Behind the elbow's cast housing we need a plate that carries a curved sheet rim round the elbow motor. Zero is the elbow axis, x forward, z up.

The plate mounts on the housing's flat rear face, which has four M6 threads at 162 mm radius on the x and z axes. The 180 mm square motor sits on the same face, its corners at 123 mm radius, with grease plugs at 115. Both must stay reachable.

The rim is centred on (6, −14) with 226 mm outer radius, from 152° to 334° anticlockwise from x, then runs straight on for 240 mm. Two posts with M8 threads stand on the plate at (6, −210) and (145, −153) and prop the side wall of the elbow's sheet cladding. Two 76 mm bumpers go on its front at (215, 100) and (275, 152). The gearbox hangs down to z = 205. Loads are the rim, three light pads and a person's touch, on the rim or through the posts. Quantity is 60 a year.

Every neighbour meets this part in one plane, so it stays a flat plate with no bends: 3 mm S355, laser-cut. Steel also lets the rim be welded on directly.

A 270 mm hole round the elbow axis clears the motor's corners by 12 mm and leaves the grease plugs open, so the motor comes out with the plate in place. The four 6.6 mm screw holes lie in the metal just outside it.

The lower edge follows the rim's arc, which gives the weld an edge to run along. Forward, the plate widens to back the two bumpers. Its top edge is level at z = 191, 14 mm under the gearbox and 1 mm above the upper bumper, which reaches 190. If the edge sloped down to z = 184 at its front corner, 5.5 mm of the bumper would hang over. Two 9 mm holes take the screws of the posts.

Hands reach this edge during service, so the outline is brushed to a 0.4 mm radius on both sides. They also pass through the 270 mm hole to the grease plugs and the motor, and a sharp edge there would cut them, so its rear edge is brushed to 0.4 mm as well. Its front edge lies against the housing and stays as cut. The plate is coated after the rim is welded on, since the weld would burn the coat.

The part in CadQuery (millimetres):

```python
"""Motor guard."""

import math
import cadquery as cq


def polar(radius, *angles):
    return [(radius * math.cos(math.radians(a)), radius * math.sin(math.radians(a))) for a in angles]


def ring(count, radius, first=0):
    return polar(radius, *(first + 360 * k / count for k in range(count)))


CLEAR = {4: 4.5, 5: 5.5, 6: 6.6, 8: 9, 10: 11, 12: 13.5, 16: 17.5}
EDGE_BREAK = 0.4
SHEET = 3
REDUCER_LENGTH = 120
MOTOR_BEHIND = 30  # from a main reducer's back to its motor's face
ELBOW_FACE = -90
BOSS_BACK = ELBOW_FACE + REDUCER_LENGTH + MOTOR_BEHIND
GUARD_PLATE_SCREWS = ring(4, 162, 0)
RIM_CENTRE = (6, -14)
RIM_R = 226
RIM_FROM = 152
RIM_TO = 334
GUARD_POSTS = [(RIM_CENTRE[0] + x, RIM_CENTRE[1] + z) for x, z in polar(196, 270, 315)]  # they prop the cladding's side wall

# The rim runs round the elbow motor; its last bend turns towards the plate's right corner
third = (RIM_TO - RIM_FROM) / 3
right = (338, 150)
rim_start, rim_middle, rim_end = polar(RIM_R, RIM_FROM, RIM_FROM + third, RIM_FROM + 2 * third)
bend = polar(RIM_R / math.cos(math.radians(third / 2)), RIM_TO - third / 2)[0]
way_in = math.radians(RIM_FROM + 2 * third + 90 - 360)
way_out = math.atan2(right[1] - bend[1], right[0] - bend[0])
reach = RIM_R * math.tan((way_out - way_in) / 2)
bend_start = (bend[0] - reach * math.cos(way_in), bend[1] - reach * math.sin(way_in))
bend_end = (bend[0] + reach * math.cos(way_out), bend[1] + reach * math.sin(way_out))

plate = (
    cq.Workplane("XZ", origin=(RIM_CENTRE[0], BOSS_BACK, RIM_CENTRE[1]))
    .moveTo(*rim_start)
    .threePointArc(rim_middle, rim_end)
    .lineTo(*bend_start)
    .tangentArcPoint(bend_end, relative=False)
    .lineTo(*right)
    .lineTo(300, 205)
    .lineTo(-130, 205)  # the level top edge backs the upper bumper
    .close()
    .extrude(-SHEET)
)
plate = plate.edges("|Y").edges(">X").fillet(10)
plate = plate.edges("|Y").edges(">Z").edges(">X").fillet(10)
plate = plate.edges("|Y").edges(">Z").edges("<X").fillet(20)

holes = (
    cq.Workplane("XZ", origin=(0, BOSS_BACK, 0))
    .circle(270 / 2)
    .pushPoints(GUARD_PLATE_SCREWS)
    .circle(CLEAR[6] / 2)
    .extrude(-SHEET)
)
post_holes = (
    cq.Workplane("XZ", origin=(0, BOSS_BACK, 0))
    .pushPoints(GUARD_POSTS)
    .circle(CLEAR[8] / 2)
    .extrude(-SHEET)
)
plate = plate.cut(holes).cut(post_holes)

front = plate.faces("<Y").val()
rear = plate.faces(">Y").val()
rims = front.outerWire().Edges() + rear.outerWire().Edges()
rims += max(rear.innerWires(), key=lambda wire: wire.Length()).Edges()  # the motor's hole, which hands reach through

result = plate.newObject(rims).fillet(EDGE_BREAK)
```
